The rocker of a warehouse robot is an L of two steel tubes, each 40 mm wide, 50 mm high and 5 mm in the wall, with 7.5 mm corners. They meet at a right angle in plan, each cut at 45 degrees, and this part joins the cut ends. A caster presses up with as much as 5.3 kN at a point 164 mm along one tube from the corner, so bending in that tube becomes twist in the other. It sees this load at every joint in a dusty floor. Yearly need: 1,000.

Two thin tubes welded straight to each other at a mitre can fold their walls in and out where bending turns into twist. A plate between them holds both sections in shape, and gives each tube its own weld.

Cut at 45°, the tube's end measures 56.6 × 50 mm. I make the plate 68 × 62 mm, so it stands about 6 mm proud all round, enough of a land for 4 mm fillets on both sides. That holds only if it is centred on the cut ends. Its own thickness sets them 3 mm nearer the inside of the corner than the point where the tubes' middle lines cross. In the rocker the plate is centred on that point, which leaves a land of only 2.7 mm inside the corner, so I ask the tubes' designer to move it 3 mm that way. The corners have a radius of 14 mm and follow the tubes' own corners at about that distance.

The moment is 5.3 kN × 164 mm = 0.87 kN m. Taken wholly as bending on one ring of 4 mm fillets, with a throat of 2.8 mm, it gives about 85 MPa. A single push of that size does no harm, but a fillet-welded joint of this kind bears only some 36 MPa over two million loads, and at 85 MPa it may crack after about 150,000 floor joints. With fillets alone the corner is too weak. Welding through the full 5 mm wall is not enough either: the walls at the cut would carry about 66 MPa, again taken wholly as bending, where a thin rectangular tube welded to such a plate from outside bears some 45 MPa, and it may crack after about 630,000 floor joints. So I ask the tubes' designer for 10 mm walls within the same 40 × 50 mm, with the cut ends bevelled. Each end is welded to the plate through the full wall, fused to the root, with the 4 mm fillet on top. The walls at the cut then carry about 45 MPa, against some 50 MPa for walls that thick. Such tube has to be drawn to order. Its bore is only 20 × 30 mm, so I ask the wheel carrier's designer for a tenon of 19.4 × 29.4 mm in place of 29.4 × 39.4 mm, and for a weld bevel that suits the thicker wall. The corner is strong enough only with these tubes. They keep their outside, so the plate's size and its land suit them. The plate is 6 mm S355, a grade that welds well to the tubes. Thicker walls bring it no more load, so 6 mm is enough. Laser cutting finishes it; there is nothing to bend or drill.

The model, in FreeCAD:

```python
"""Mitre plate. Welded between beam and arm, it keeps both tubes square where the arm's bending turns into the beam's torsion."""

import FreeCAD as App
import Part
from FreeCAD import Vector

MITRE_PLATE, MITRE_R, MITRE_T = (68, 62), 14, 6  # it leaves a land for 4 mm fillets all round the tubes, over butt welds through the 10 mm walls that they need

wide, long = MITRE_PLATE
plate = Part.makeBox(wide, long, MITRE_T, Vector(-wide / 2, -long / 2, 0))
corners = [e for e in plate.Edges if abs(e.CenterOfMass.z - MITRE_T / 2) < 1e-6]
plate = plate.makeFillet(MITRE_R, corners)

result = plate
Part.show(result)
```
